This plate holds a hydraulic cartridge valve in its manifold and carries the solenoid on its back. Measure from the manifold-side face and the bore's axis.

- Cartridge: an M20x1 male stub, 8.5 mm long, enters from the manifold side. Its 24.96 mm shoulder bears on that face.
- Manifold: four ISO 4762 M6 bolts at 32 x 46 mm.
- Solenoid: 35 mm square, centred on the rear face, held by four M4 screws on a 28 mm square. Their tips end 4.2 mm from the manifold-side face.
- Load at 315 bar: 15.5 kN in all, away from the manifold. It comes through the cartridge's shoulder, but up to 4.9 kN of it can come through the solenoid's four screws instead.
- The distance between the two faces sets the valve's pilot lift: hold it to 0.05 mm either way, between 8.5 and 10 mm.
- Room: 52 x 68 mm of manifold face.
- Hosed-down machines, oily hands. 2,000 a year.

Bending decides this plate. Half the load, 7.7 kN, acts between the bolts at 23 mm and the shoulder's mean line at about 7.3 mm. At 9 mm thick, the 26 mm of width left beside the thread has a section modulus of 351 mm3, so it sees about 350 MPa. That is the whole yield of S355. I take 42CrMo4 bar, quenched and tempered, at 750 MPa.

It is milled from bar to 46 x 60 x 9 mm, which leaves 1.5 mm of wall outside the bolts' 11 mm counterbores. These are 4 mm deep and leave 5 mm under the heads. The heads come to 18 mm from the axis, half a millimetre clear of the solenoid.

The M4 holes are tapped right through, so no tap bottoms, and the screws reach 4.8 mm into the plate. The M20x1 hole is countersunk at both faces; on the manifold side that still leaves a seat from 20.6 to 24.96 mm for the shoulder. Edges are chamfered 0.5 mm, and the plate is tumbled and blackened.

The model, in FreeCAD:

```python
"""Flange. z = 0 is the solenoid's face; the manifold-side face lies at z = FLANGE_T."""

import FreeCAD as App
import Part
from FreeCAD import Vector
from math import radians, tan

EDGE = 0.3  # broken edges
FLANGE_W, FLANGE_H, FLANGE_T, FLANGE_EDGE = 46, 60, 9, 0.5
BOLT_PITCH, BOLT_HOLE, BOLT_CBORE, BOLT_CBORE_DEPTH = (32, 46), 6.6, 11, 4
CARTRIDGE_THREAD = 20
SCREW_D = 4
SCREW_PITCH = 28
UP, DOWN = Vector(0, 0, 1), Vector(0, 0, -1)


def drill_point(d, angle):
    return d / 2 / tan(radians(angle / 2))


def countersink(d, mouth, direction, angle=90):
    return Part.makeCone(d / 2, 0, drill_point(d, angle), mouth, direction)


def grid(x_pitch, y_pitch):
    return [Vector(x * x_pitch / 2, y * y_pitch / 2, 0) for x in (-1, 1) for y in (-1, 1)]


p = Part.makeBox(FLANGE_W, FLANGE_H, FLANGE_T, Vector(-FLANGE_W / 2, -FLANGE_H / 2, 0))
upright = [e for e in p.Edges if abs(e.CenterOfMass.z - FLANGE_T / 2) < 0.01]
p = p.makeChamfer(FLANGE_EDGE, upright)
outline = [e for e in p.Edges if abs(e.CenterOfMass.z - FLANGE_T / 2) > 0.01]
p = p.makeChamfer(FLANGE_EDGE, outline)

p = p.cut(Part.makeCylinder(CARTRIDGE_THREAD / 2, FLANGE_T))
p = p.cut(countersink(CARTRIDGE_THREAD + 2 * EDGE, Vector(0, 0, FLANGE_T), DOWN))
p = p.cut(countersink(CARTRIDGE_THREAD + 2 * EDGE, Vector(0, 0, 0), UP))

for pos in grid(SCREW_PITCH, SCREW_PITCH):
    p = p.cut(Part.makeCylinder(SCREW_D / 2, FLANGE_T, pos))
    p = p.cut(countersink(SCREW_D + 2 * EDGE, pos, UP))

for pos in grid(*BOLT_PITCH):
    p = p.cut(Part.makeCylinder(BOLT_HOLE / 2, FLANGE_T, pos))
    p = p.cut(Part.makeCylinder(BOLT_CBORE / 2, BOLT_CBORE_DEPTH, pos))
    p = p.cut(countersink(BOLT_CBORE + 2 * EDGE, pos, UP))

result = p
Part.show(result)
```
